- Ties the legs, mast and body of a pallet stacker together at the bottom, and carries its two lift rams.
- Datum: mast's front face x = 0, +x ahead; y from the truck's middle.
- Underneath: two legs, 88.9 wide at y = ±245, rear ends at x = -330.
- Fixed mast rails: rear faces at x = -120.65, y = ±279 to ±330. Between them a moving mast slides, its rear face also at -120.65.
- Side panels: inner faces at y = ±393.65.
- A 6.35 wall stands on it across the full width, rear face at x = -200.
- Rams at x = -158, y = ±70: 50 mm feet with 24.6 mm spigots 14 long, each drawn down by a bolt and washer from below. Each presses with up to 18.2 kN.
- A height encoder (two M5 at x = -158, y = ±18) and a hose tee (M6 at x = -240, y = 0) are screwed on from below.
- 100 a year, indoors.

The plate has to spread 36 kN of ram force into the legs while leaving the moving mast free. I cut it from 15.88 mm S355 by laser and weld it in.

The wall at x = -200 is a deep beam, so the plate only has to reach 36 mm forward from it to each ram. With the force spread over about 120 mm, 18.2 kN x 36 mm gives roughly 130 MPa.

The thickness also exceeds the 14 mm spigots, so the washers below clamp the plate and not the spigot's end. The spigot holes are 25 mm.

The front edge stops at x = -124, 3.35 mm behind the moving mast. Outside y = ±278.7 it steps forward to -120.65 and meets the fixed rails for welding. The sides reach the panels and the rear edge ends flush with the legs. The small holes are plain clearance, 5.5 and 6.6 mm, drilled in a jig.

The part in FreeCAD (millimetres):

```python
"""Base plate."""

import FreeCAD as App
import Part
from FreeCAD import Vector

PLATE_6 = 6.35
PLATE_16 = 15.88
CLEAR = {3: 3.4, 4: 4.5, 5: 5.5, 6: 6.6, 8: 9, 10: 11, 12: 13.5, 16: 17.5}  # clearance holes by thread
SIDES = (-1, 1)  # right (near) and left (far)
HALF_WIDTH = 400
INSIDE = HALF_WIDTH - PLATE_6
LEG_X0 = -330
RAIL_D = 120.65
MAST_REAR = -RAIL_D
MAST_GAP_X = -124  # fixed pieces stay behind this, clear of the inner mast
INNER_Y = 275.7
RAM_X = -158
RAM_Y = 70
TEE_X = -262
WIRE_ENCODER_HOLES = [(0, -18), (0, 18)]


def shifted(points, by):
    return [(x + by[0], y + by[1]) for x, y in points]


def outline(*corners):
    """A closed face through corners (x, y)."""
    points = [Vector(x, y, 0) for x, y in corners]
    return Part.Face(Part.makePolygon(points + points[:1]))


def mirrored(*corners):
    """The corners, then their mirror images across the x axis."""
    return [*corners, *[(x, -y) for x, y in corners[::-1] if y]]


def holes(d, points):
    """Cylinders to cut right through the plate."""
    return [Part.makeCylinder(d / 2, PLATE_16 + 2, Vector(x, y, -1)) for x, y in points]


plate = outline(*mirrored((MAST_GAP_X, INNER_Y + 3), (MAST_REAR, INNER_Y + 3), (MAST_REAR, INSIDE), (LEG_X0, INSIDE))).extrude(Vector(0, 0, PLATE_16))
plate = plate.cut(
    holes(25, [(RAM_X, s * RAM_Y) for s in SIDES])
    + holes(CLEAR[5], shifted(WIRE_ENCODER_HOLES, (RAM_X, 0)))
    + holes(CLEAR[6], [(TEE_X + 22, 0)])
)

result = plate
Part.show(result)
```
